The hollow front panel of a benchtop robot's base ends flush with the outside of the base's side rails. This part closes the panel's end and ties it to the rail. Datum: y rearward from the panel's lower face, z up from the bench.

- Panel outline: (0, 20), (0, 66), (−13, 73), (−13, 97), (25, 135), corners above the first rounded 4 mm. It butts on the rail at y = 30.
- Panel end threads: M3, 8 mm deep, at (4.5, 27), (−8.5, 87) and (24, 129).
- Rail: z 20 to 135, outer wall 8 mm thick, free for threads.
- Screw access holes in the rail begin at y = 79 and stay open.
- Load: a hand of 80 N on the panel near this end.
- Mains wiring lies inside; no finger may enter.
- Both ends of the base need one: 600 a year.

The part only has to cover an opening and carry 80 N in its own plane, so a flat laser-cut sheet does it. I take 1.5 mm 5052 aluminium, anodised.

The outline follows the panel exactly, so no edge stands out where hands pass. It runs back to y = 66, which gives 36 mm of overlap on the rail and stops 13 mm short of the access holes.

Three 3.4 mm holes meet the panel's threads. Three 4.5 mm holes take M4 screws into the rail's 8 mm wall, at (42, 40), (42, 112) and (58, 76). Spread in a triangle, they keep the panel from turning about any one screw. Even if one M4 screw took all 80 N, the sheet would see 80/(4 × 1.5) = 13 MPa under it.

There are no bends or countersinks, so the same piece turned over fits the other end.

CAD program (CadQuery, mm):

```python
"""Cheek. Closes an end of the fascia and ties it to the side rail. Drawn in the fascia's y and z."""

import cadquery as cq


def grid(first, second):
    return [(a, b) for a in first for b in second]


CLEAR = {2: 2.4, 3: 3.4, 4: 4.5, 5: 5.5, 6: 6.6, 8: 9}
THIN = 1.5
BASE_BOTTOM = 20
DECK = 135
NOSE_OUT, NOSE_TOP, NOSE_LOW, NOSE_ROOT = 13, 97, 73, 66
FASCIA_R = 4
FASCIA_SCREWS = ((4.5, 27), (-8.5, 87), (24, 129))
CHEEK_REAR, CHEEK_SCREWS = 66, grid((42, 58), (40, 76, 112))[::2]
SLOPE_TOP = DECK - NOSE_TOP - NOSE_OUT


def fascia_outline(rear):
    """In y and z: the lower face, the nose and the slope, closed at rear."""
    return cq.Workplane("XY").polyline(
        [(rear, BASE_BOTTOM), (0, BASE_BOTTOM), (0, NOSE_ROOT), (-NOSE_OUT, NOSE_LOW), (-NOSE_OUT, NOSE_TOP), (SLOPE_TOP, DECK), (rear, DECK)]
    ).close()


cheek = (
    fascia_outline(CHEEK_REAR)
    .extrude(THIN)
    .edges("|Z and (not >X) and (not <Y)")
    .fillet(FASCIA_R)
    .faces(">Z")
    .workplane(origin=(0, 0, 0))
    .pushPoints(FASCIA_SCREWS)
    .hole(CLEAR[3])
    .faces(">Z")
    .workplane(origin=(0, 0, 0))
    .pushPoints(CHEEK_SCREWS)
    .hole(CLEAR[4])
)

result = cheek
```
